Two 120 mm axial fans cool the electronics of a clinic cart and must come out to the rear together, for cleaning or exchange, without opening the cart. This part holds them and closes the opening they pass through, which is 123 mm wide and 263 mm high with M4 threads at x = ±68, y = ±120 from its centre.

The fans sit behind it, centred at y = ±70, each with four M4 screws on a 105 mm square. Air must pass freely, and fingers must stay out of the blades. It is visible and gets wiped with disinfectant. 300 a year.

One flat sheet does the work of carrier, cover and grille. It is 2 mm DC01, laser cut and powder coated, 148 × 286 mm with 6 mm corners, so it laps the opening by about 12 mm all round and leaves room for the four corner screws.

In front of each fan the laser cuts eleven slots, 5 mm wide at 9 mm pitch, 60 to 108 mm long to follow the fan's circle. They open about 4,900 mm² per fan, roughly half of its round opening, and they are too narrow for an adult finger. A small child's finger is still to be tested.

All twelve screw holes are 4.5 mm, so fans and tray find their places without forcing. There are no bends, and the fans' own frames stiffen the sheet.

The model, in FreeCAD:

```python
"""Fan tray. The opening's centre lies at x = 0, y = 45; y points up, and z into the cart, toward the fans."""

import math
import FreeCAD as App
import Part
from FreeCAD import Vector

CLEAR = {3: 3.4, 4: 4.5, 5: 5.5, 6: 6.6, 8: 9}


def grid(xs, ys, z=0):
    return [Vector(x, y, z) for x in xs for y in ys]


def both(value):
    return -value, value


def slot(x, y, length, width, height):
    r = width / 2
    s = length / 2 - r
    a, b = Vector(x - s, y - r, 0), Vector(x + s, y - r, 0)
    c, d = Vector(x + s, y + r, 0), Vector(x - s, y + r, 0)
    wire = Part.Wire([
        Part.LineSegment(a, b).toShape(),
        Part.Arc(b, Vector(x + s + r, y, 0), c).toShape(),
        Part.LineSegment(c, d).toShape(),
        Part.Arc(d, Vector(x - s - r, y, 0), a).toShape(),
    ])
    return Part.Face(wire).extrude(Vector(0, 0, height))


FAN = 120
FAN_PITCH = 105
FAN_YS = (115, -25)
FAN_SCREWS = [Vector(0, y, 0) + at for y in FAN_YS for at in grid(both(FAN_PITCH / 2), both(FAN_PITCH / 2))]
TRAY_Y = sum(FAN_YS) / 2
TRAY = (148, 286)
TRAY_T = 2
TRAY_SCREWS = grid(both(TRAY[0] / 2 - 6), [TRAY_Y + y for y in both(FAN)])

tray = Part.makeBox(*TRAY, TRAY_T, Vector(-TRAY[0] / 2, TRAY_Y - TRAY[1] / 2, 0))
tray = tray.makeFillet(6, [e for e in tray.Edges if e.BoundBox.ZLength > TRAY_T / 2])

cuts = []
for y in FAN_YS:
    for k in range(-5, 6):
        cuts.append(slot(0, y + 9 * k, 2 * round(math.sqrt(54 ** 2 - (9 * k) ** 2)), 5, TRAY_T))
for at in FAN_SCREWS + TRAY_SCREWS:
    cuts.append(Part.makeCylinder(CLEAR[4] / 2, TRAY_T, at))
tray = tray.cut(cuts)

result = tray
Part.show(result)
```
